- Need: a hand-worked catch that keeps a heatsink corner from tilting before its nut is tightened; 100,000 a year
- Datum: nut axis on the base's top, x outward, z up, mm
- Pivot: a groove along y, at x = −7.3, z = 1.9, between y = −5 and 4.6; it is 1.7 wide behind y = −1.7, and 3.2 in front, where the free end swings
- Hook to catch: x = −7.3, y about −8, underside at z = −7.7. To release it, the catch must move at least 4 mm
- The base is 4.5 thick and open from y = −3.3 outward, between x = −11.9 and −3.8. The lug beyond x = −3.8 is hollowed 3.2 deep from below for the swing, and stops it at 38°
- Nut: 8.6 across, its top at z = 20.45 when raised. The finger end must swing over it and leave an 8 mm key free at both ends of a 38° swing
- Retainer: a hood holds a free end 2.4 from the axle; a ridge behind the nut must be passed by springing 0.35
- Finger force under 20 N

One bent wire can be handle, axle, catch and spring at once. I use 1.4 mm 301 stainless spring steel, shaped on a CNC wire former and stress-relieved.

The finger loop reaches 22.8 mm from the axle, which carries it just over the raised nut. In place, its legs stand 13.8 mm apart between centres, so each passes 6.2 mm from the nut's axis and the key has room. The front leg turns back into a short stub that sits in the hood. Stub and rear leg grip the retainer and spring over its ridge. With square top corners they would only touch it: the 8 mm between them would be the retainer's own width there, and the locked loop would press with no force. So both top corners are overbent by 3 degrees, measured on the free wire after stress relief, and the program draws the wire in that free state. That closes the gap by about 2.1 mm, to 5.9 mm, and at about 0.28 mm per newton the loop pinches the retainer with about 7.5 N.

Below the axle a 10.4 mm crank slopes in through the opening in the base, and a foot turns outward under the hook. A 38 degree swing moves the foot 6.4 mm. Most bends have a 2.8 mm centreline radius, 1.5 wire diameters on the inside; the loop's front top corner has 4 mm.

The part in CadQuery (millimetres):

```python
"""Right wire."""

from math import cos, radians, sin, tan
import cadquery as cq

WIRE_D, WIRE_R, LOOP_R, SWING = 1.4, 2.8, 4, 38  # pushed past its stops, the loop springs onto the heatsink's side wall or its fins
AXLE_X, AXLE_Z = -7.3, 1.9
LOOP_L, LOOP_LEAN, LOOP_Y = 22.8, 39.5, 6.9
STUB_RISE, STUB_END = 2.4, -1.8  # the wire's free end in the hood
LOOP_FREE = 3  # overbend of both top corners in degrees, so that the loop pinches the retainer with about 7.5 N
CRANK_L, CRANK_OUT, CRANK_IN, TOE = 10.4, -7.5, -2.9, -9.2  # the toe goes under the LGA4189 bolster's hook


def about_axle(length, lean):
    return AXLE_X + length * sin(radians(lean)), AXLE_Z + length * cos(radians(lean))


def wire_path(hand=1):
    """Corners and bend radii, from the toe over crank, axle and finger loop to the stub."""
    (lx, lz), (sx, sz) = about_axle(LOOP_L, LOOP_LEAN), about_axle(STUB_RISE, SWING / 2)
    corners = [(AXLE_X, TOE, AXLE_Z - CRANK_L), (AXLE_X, CRANK_IN, AXLE_Z - CRANK_L), (AXLE_X, CRANK_OUT, AXLE_Z), (AXLE_X, LOOP_Y, AXLE_Z),
               (lx, LOOP_Y, lz), (lx, -LOOP_Y, lz), (sx, -LOOP_Y, sz), (sx, STUB_END, sz)]
    return [cq.Vector(hand * x, y, z) for x, y, z in corners], [WIRE_R] * 4 + [LOOP_R, WIRE_R]


def overbend(corners, k):
    """Turns all that follows corner k further round its bend, by LOOP_FREE."""
    pivot, angle = corners[k], radians(LOOP_FREE)
    axis = (pivot - corners[k - 1]).cross(corners[k + 1] - pivot).normalized()
    arms = [corner - pivot for corner in corners[k + 1:]]
    return corners[:k + 1] + [pivot + arm * cos(angle) + axis.cross(arm) * sin(angle) + axis * (axis.dot(arm) * (1 - cos(angle))) for arm in arms]


def rounded_path(corners, radii):
    """Straight runs joined by tangent bends."""
    edges, start = [], corners[0]
    for before, corner, after, radius in zip(corners, corners[1:], corners[2:], radii):
        d_in, d_out = (corner - before).normalized(), (after - corner).normalized()
        setback = radius * tan(d_in.getAngle(d_out) / 2)
        bend_start, bend_end = corner - d_in * setback, corner + d_out * setback
        edges.append(cq.Edge.makeLine(start, bend_start))
        edges.append(cq.Edge.makeTangentArc(bend_start, d_in, bend_end))
        start = bend_end
    edges.append(cq.Edge.makeLine(start, corners[-1]))
    return cq.Wire.assembleEdges(edges)


hand = 1

corners, radii = wire_path(hand)
for top in (4, 5):  # the wire is drawn free, before it is sprung onto the retainer
    corners = overbend(corners, top)
path = rounded_path(corners, radii)
wire = cq.Workplane("XZ", origin=corners[0].toTuple()).circle(WIRE_D / 2).sweep(path)

result = wire
```
